A robot's cables rise through its turning waist, and a fixed pipe has to keep them apart from the gears and grease around them. Heights count from the base's mounting face: the pipe is held in a 110 mm H7 hole through a wall from 135 to 163, a 110x140x12 lip seal in the turret turns on it from 339 to 351 at up to 23 rpm, and the gear and reducer between them turn with a bore of 120 mm. A plastic liner of 90 mm bore is pressed into its upper end and needs a 100 mm hole, the room above ends at 375, and the yearly need is 300.

Two fits matter here, and they sit at opposite ends. The lower 28 mm are ground to 110.1, a press fit over the full thickness of the wall. The upper end is ground to 110 for the seal, from 335 to 357, beyond its upper face at 351.

Between them the pipe is turned to 113 mm. That needs no grinding and leaves 3.5 mm to the turning bore of 120. The hole is a plain 100 mm from end to end, so the wall is 5 mm under the seal and thins to 2 mm only at the tapered end, and the liner goes in from the top.

It is turned from seamless S355 tube, which wastes little metal on a 228 mm length. The lip rubs at only 0.13 m/s, so the land stays unhardened. A chamfer of 1 mm leads the pipe into the wall. At the top the same chamfer would be too small for the seal: it would leave an end of 108 mm, where a lip for a 110 mm shaft needs about 104.5, so the lip could fold or be cut as the turret comes down over the pipe. This end therefore has a taper at 30° to the axis, from 110 down to 104 mm over 5.2 mm, with its edges rounded; that still leaves the land whole up to 357, beyond the seal. The liner is already in the pipe by then, and its collar of 108 mm would overhang this end by 2 mm all round and catch the lip, so the liner's designer is asked to bring the collar down to 104 mm.

The model, in build123d:

```python
"""Cable pipe; z = 0 is its lower end, 135 above the base's mounting face."""

import math
from typing import NamedTuple
from build123d import *

def at_angle(radius, angle):
    return radius * math.cos(math.radians(angle)), radius * math.sin(math.radians(angle))


def bolt_circle(d, count, start=0):
    return tuple(at_angle(d / 2, start + 360 * k / count) for k in range(count))


def post_circle(d, per_post, step):
    """Holes in three groups, one on each post of a reducer's carrier."""
    return tuple(at_angle(d / 2, post + step * (k - (per_post - 1) / 2)) for post in (0, 120, 240) for k in range(per_post))


def tight(d):
    """A ground shaft that is pressed into its hole: a thousandth over, but 0.1 at most."""
    return d + min(round(d / 1000, 2), 0.1)


class Reducer(NamedTuple):
    """Two-stage cycloidal reducer; z runs from its output face to its input side."""

    case: tuple  # (diameter, up to z), from z = 8
    race: float  # outside of the main bearings
    carrier: float
    bore: float
    sun: float
    crank_circle: float
    length: float
    case_screw: int
    case_holes: tuple
    head_seat: float  # z of counterbores from the output side, or 0 for a through-bolted unit
    carrier_screw: int
    carrier_holes: tuple
    ratio: float
    kg: float
    hollow: tuple = ()  # of a hollow input gear: bore, flange, z of the flange's face, screw, holes

    @property
    def back(self):
        return 0.8 * self.length


class Ring(NamedTuple):
    bore: float
    d: float
    width: float


WAIST = Reducer(((520, 102), (460, 110)), 430, 380, 140, 160, 268, 110, 12, bolt_circle(490, 20, 7), 50, 16, post_circle(320, 4, 16), 37.34, 135,
                (120, 196, 119, 8, bolt_circle(176, 6)))
WAIST_SEAL = Ring(110, 140, 12)
BASE_CEILING = 135
BASE_SEAT = 163
PIPE_D = WAIST_SEAL.bore
PIPE_BORE = 100
TURRET_SEAT = BASE_SEAT + WAIST.case[0][1]
PIPE_BOSS_TOP = 92
TAPER_END, TAPER_LENGTH, TAPER_EDGE = 104, 5.2, 1  # leads the seal's lip on, at 30 degrees to the axis; its edges are rounded


def revolved(outline, rounds=()):
    """A body about z from (diameter, z) corners; rounds: (index of a corner, radius)."""
    with BuildPart() as body:
        with BuildSketch(Plane.XZ) as half:
            with BuildLine():
                Polyline(*[(d / 2, z) for d, z in outline], close=True)
            make_face()
            for k, radius in rounds:
                fillet(half.vertices().sort_by_distance((outline[k][0] / 2, outline[k][1], 0))[0], radius)
        revolve(axis=Axis.Z)
    return body.part


PIPE_LENGTH = TURRET_SEAT + PIPE_BOSS_TOP + 6 - BASE_CEILING
start = 0
outside = [(tight(PIPE_D), BASE_SEAT - BASE_CEILING), (PIPE_D + 3, PIPE_LENGTH - 28), (PIPE_D, PIPE_LENGTH)]
inside = [(PIPE_BORE, PIPE_LENGTH)]
lead = 1

def corners_of(steps):
    return [Vector(d / 2, z) for (d, to), since in zip(steps, [start, *(z for _, z in steps)]) for z in (since, to)]

taper = [Vector(PIPE_D / 2, PIPE_LENGTH - TAPER_LENGTH), Vector(TAPER_END / 2, PIPE_LENGTH)]
points = corners_of(outside)[:-1] + taper + corners_of(inside or [(0, outside[-1][1])])[::-1]
outline, hidden = [], corners_of(inside)[1:-1] + taper
for before, corner, after in zip(points[-1:] + points, points, points[1:] + points[:1]):
    a, b = corner - before, after - corner
    size = min(lead, a.length / 3, b.length / 3)
    outline += [corner - a.normalized() * size, corner + b.normalized() * size] if corner.X and size > 0.2 and a.cross(b).Z > 0 and corner not in hidden else [corner]

result = revolved([(2 * p.X, p.Y) for p in outline], [(outline.index(corner), TAPER_EDGE) for corner in taper])
```
